- Closes the cable opening at the rear of a robot's base and carries its two sockets, an earth point and a removable battery hatch.
- Datum: centre of the opening; seen from outside, x to the left, y down.
- Opening: 300 × 140. Six M6 threads at (±162, ±82) and (0, ±82), on stops 2 high. A gasket strip 5 wide and 3 thick runs round the opening.
- Sockets: two, at (-72, ±33). Bodies 110 × 33 pass through, flanges 140 × 44 lie on the outside; four M4 screws each at ±65, ±16.
- Hatch centred at (76, 0): a circuit board of 100 × 70 must pass. The hatch is 136 × 106 with M5 screws at ±61, ±46.
- Earth: one M6 lug inside, at (60, -61). Sockets and lug need bare-metal contact.
- IP54; sockets are plugged and pulled by hand.
- 400 a year.

This is a flat plate with windows, so I laser-cut it from S235 sheet and tap it. Zinc plating protects it and still conducts, which paint would not, so the sockets and the earth lug meet metal.

I choose 6 mm. Every socket, hatch and earth screw then threads straight into the plate, with 1.5 diameters of thread for M4 and one for M6, and nobody has to hold nuts behind it. The plate also stays flat between its six screws and squeezes the gasket evenly from 3 to 2 mm, down to the stops.

The outline is 344 × 184 mm, 22 mm beyond the opening all round. The socket windows are 112 × 35 mm, 1 mm clear of each side of the bodies. The hatch window is 108 × 78 mm, which gives the board 4 mm on every side. Between the sockets and the hatch a web of 38 mm remains, enough for both flanges.

The part in build123d (millimetres):

```python
"""Connector plate."""

import math
from collections import namedtuple
from build123d import *

LEAD_IN = 0.8
PITCH = {3: 0.5, 4: 0.7, 5: 0.8, 6: 1, 8: 1.25, 10: 1.5, 12: 1.75, 16: 2, 20: 2.5}
CLEARANCE = {3: 3.4, 4: 4.5, 5: 5.5, 6: 6.6, 8: 9, 10: 11, 12: 13.5, 16: 17.5, 20: 24}
COUNTERBORE = {5: 10, 6: 11, 8: 15, 10: 18, 12: 20}
WINDOW_WIDE = 300
WINDOW_HIGH = 140
PANEL_THICK, PANEL_LAP, INLET_LONG, INLET_WIDE, INLET_PITCH = 6, 22, 112, 35, 66
BOARD_LONG = 100
BOARD_WIDE = 70
HATCH_ROOM = 4
HATCH_LAP = 14


def polar(radius, angle, centre=(0, 0)):
    return centre[0] + radius * math.cos(math.radians(angle)), centre[1] + radius * math.sin(math.radians(angle))


def mirrored(x, y):
    return [(x, y), (-x, y), (-x, -y), (x, -y)]


def up(x, y, z):
    return Plane((x, y, z), (1, 0, 0), (0, 0, 1))


def rounded(corners):
    """A face from corners (u, v) or (u, v, radius)."""
    with BuildSketch() as sketch:
        Polygon(*[c[:2] for c in corners], align=None)
        for u, v, radius in (c for c in corners if len(c) > 2):
            fillet(sketch.vertices().sort_by_distance((u, v, 0))[0], radius)
    return sketch.sketch


def belt(circles, inset=0):
    """A face whose outline runs anticlockwise round circles (u, v, radius); a negative radius is a hollow."""
    circles, spans = [(u, v, r - inset) for u, v, r in circles], []
    for (u0, v0, r0), (u1, v1, r1) in zip(circles, circles[1:] + circles[:1]):
        out = math.degrees(math.atan2(v1 - v0, u1 - u0) - math.acos((r0 - r1) / math.hypot(u1 - u0, v1 - v0)))
        spans.append((polar(r0, out, (u0, v0)), polar(r1, out, (u1, v1)), out))
    with BuildSketch() as sketch:
        with BuildLine():
            for (u, v, r), before, after in zip(circles, spans[-1:] + spans, spans):
                turn = (after[2] - before[2]) % 360 - 360 * (r < 0)
                ThreePointArc(before[1], polar(r, before[2] + turn / 2, (u, v)), after[0])
                Line(after[0], after[1])
        make_face()
    return sketch.sketch


def slab(outline, face, thick, edge=0):
    """The outline laid on the face and extruded along its normal, with rounded edges."""
    with BuildPart() as part:
        extrude(face * outline, thick, dir=face.z_dir)
        if edge:
            fillet(part.edges(), edge)
    return part.part


def turned(profile, face=Plane.XY):
    """A solid of revolution about the face's normal, from corners (diameter, height) or (diameter, height, radius)."""
    with BuildPart() as part:
        revolve(face * (Plane.XZ * rounded([(c[0] / 2, *c[1:]) for c in profile])), Axis(face.origin, face.z_dir))
    return part.part


Bore = namedtuple("Bore", "face steps through", defaults=[False])  # steps (diameter, depth), each with a lead-in
Holes = namedtuple("Holes", "face spots kind d depth pitch head sink point", defaults=[0, 0, 0, 0])
Notches = namedtuple("Notches", "face ends wide high")  # screw pockets that open to the rim, each from its hole outward


def tapped(face, spots, m, depth, pitch=None):
    return Holes(face, spots, "tap", m, depth, pitch or PITCH[m])


def drilled(face, spots, m, depth, sink=0):
    """Clearance holes for screws of size m, counterbored by sink."""
    return Holes(face, spots, "drill", CLEARANCE[m], depth, 0, COUNTERBORE[m] if sink else 0, sink)


def drill_depth(holes):
    return holes.depth + {"tap": 3 * holes.pitch, "ream": 2, "drill": 0}[holes.kind]


def cutters(features):
    """The solids that bores and holes take away."""
    solids = []
    for f in features:
        if isinstance(f, Bore):
            profile, top = [(0, 0)], 0
            for d, depth in f.steps:
                profile += [(d + 2 * LEAD_IN, -top), (d, -top - LEAD_IN), (d, -depth)]
                top = depth
            solids.append(turned(profile + [(0, -top)], f.face))
        elif isinstance(f, Notches):
            solids += [slab(belt([(*inner, f.wide / 2), (*outer, f.wide / 2)]), f.face, f.high + 1) for inner, outer in f.ends]
        elif isinstance(f, Holes):
            mouth = [(0, 0), (f.head, 0), (f.head, -f.sink), (f.d, -f.sink)] if f.sink else [(0, 0), (f.d, 0)]
            core = f.d - f.pitch if f.kind == "tap" else f.d - 0.08
            tip = [(core, -f.depth), (core, -drill_depth(f))] if f.kind != "drill" else []
            hole = turned(mouth + [(f.d, -f.depth)] + tip + [(0, -drill_depth(f) - f.point)])
            solids += [f.face.location * Pos(u, v) * hole for u, v in f.spots]
    return solids


def machined(blank, features):
    with BuildPart() as part:
        add(blank)
        add(cutters(features), mode=Mode.SUBTRACT)
    return part.part


PANEL_SPOTS = mirrored(WINDOW_WIDE / 2 + 12, WINDOW_HIGH / 2 + 12) + [(0, s * (WINDOW_HIGH / 2 + 12)) for s in (1, -1)]
INLETS, BOARD_SPOT = [(-72, s * INLET_PITCH / 2) for s in (1, -1)], (76, 0)
INLET_SPOTS = mirrored(65, 16)  # heavy-duty connector, size 24B
PANEL_OUTLINE = [(*c, 10) for c in mirrored(WINDOW_WIDE / 2 + PANEL_LAP, WINDOW_HIGH / 2 + PANEL_LAP)]
HATCH_HALF = (BOARD_LONG / 2 + HATCH_ROOM, BOARD_WIDE / 2 + HATCH_ROOM)
HATCH_SPOTS = mirrored(*[half + HATCH_LAP / 2 for half in HATCH_HALF])
PANEL_WINDOWS = [[(x + u, y + v, 2) for u, v in mirrored(*half)] for (x, y), half in [(inlet, (INLET_LONG / 2, INLET_WIDE / 2)) for inlet in INLETS] + [(BOARD_SPOT, HATCH_HALF)]]
EARTH_SPOT = (60, -61)
PANEL_FEATURES = [drilled(up(0, 0, PANEL_THICK), PANEL_SPOTS, 6, PANEL_THICK + 1), tapped(up(0, 0, PANEL_THICK), [(x + u, y + v) for x, y in INLETS for u, v in INLET_SPOTS], 4, PANEL_THICK + 1),
                  tapped(up(*BOARD_SPOT, PANEL_THICK), HATCH_SPOTS, 5, PANEL_THICK + 1), tapped(up(0, 0, PANEL_THICK), [EARTH_SPOT], 6, PANEL_THICK + 1)]

with BuildPart() as plate:
    add(slab(rounded(PANEL_OUTLINE), Plane.XY, PANEL_THICK))
    add([slab(rounded(window), up(0, 0, -1), PANEL_THICK + 2) for window in PANEL_WINDOWS], mode=Mode.SUBTRACT)

result = machined(plate.part, PANEL_FEATURES)
```
